- A furnace door's insulating plug sits in a steel tray that floats on four sprung guides. This piece links one side of the tray to one guide.
- Datum, mm: the tray's outer side face, and the tray's rear plane, which faces the door's skin.
- Tray side: 30 deep, with two holes for 3.5 mm tapping screws, 26 apart, 18 forward of the rear plane.
- Guide: a fixed sleeve, 8 across, parallel to the side face and 11 outward from it.
- A coil spring, 12 outside, pushes forward in the tray's rear plane. A washer, 12 across, stops the travel in front.
- The tray moves 3 along the guides and must tilt slightly to find its seat.
- Load: 21 N from the spring when shut. About 140 °C.
- 1,600 a year.

The load sits 11 mm to one side of the tray, so a small angle is the shortest link. It is cut and bent from 1.5 mm stainless steel, which needs no paint that the sliding sleeve would scrape off.

One leg, 40 mm wide and 30 mm long, lies on the tray's side and takes both screws. The other reaches 19 mm outward, level with the tray's rear plane, where the spring presses.

The guide hole is 8.8 mm. Its 0.8 mm of play lets the tray tilt without jamming on four sleeves. The spring and the washer, both 12 mm across, still overlap the hole's edge by 1.6 mm.

Bending is slight. At the screw holes 32 mm of width remains, a section modulus of 12 mm³, so 21 N at 10 mm gives about 18 MPa.

The model, in CadQuery:

```python
"""Plug bracket.

The tray's outer side face lies at x = 112 and its rear plane at y = -25.
x runs outward, y forward; z = 0 is the middle of the bracket's width.
"""

import cadquery as cq

BOTH = (-1, 1)

T, R = 1.5, 1.5  # thickness, inner bend radius
BEND = T + R
CLEAR = 4
TRAY = 112
TRAY_Y = -25
TRAY_D = 30
STUD_R, BRACKET_W, BRACKET_PITCH = 123, 40, 26
GUIDE_D = 8
BRACKET_SCREWS = [(TRAY_Y + 18, s * BRACKET_PITCH / 2) for s in BOTH]

bracket = (
    cq.Workplane("XY")
    .moveTo(STUD_R + GUIDE_D, TRAY_Y)
    .lineTo(TRAY + BEND, TRAY_Y)
    .tangentArcPoint((TRAY, TRAY_Y + BEND), relative=False)
    .lineTo(TRAY, TRAY_Y + TRAY_D)
    .lineTo(TRAY + T, TRAY_Y + TRAY_D)
    .lineTo(TRAY + T, TRAY_Y + BEND)
    .tangentArcPoint((TRAY + BEND, TRAY_Y + T), relative=False)
    .lineTo(STUD_R + GUIDE_D, TRAY_Y + T)
    .close()
    .extrude(BRACKET_W / 2, both=True)
)

screw_holes = (
    cq.Workplane("YZ", origin=(TRAY, 0, 0))
    .pushPoints(BRACKET_SCREWS)
    .circle(CLEAR / 2)
    .extrude(T)
)
stud_hole = (
    cq.Workplane("XZ", origin=(STUD_R, TRAY_Y, 0))
    .circle((GUIDE_D + 0.8) / 2)
    .extrude(-T)
)

result = bracket.cut(screw_holes).cut(stud_hole)
```
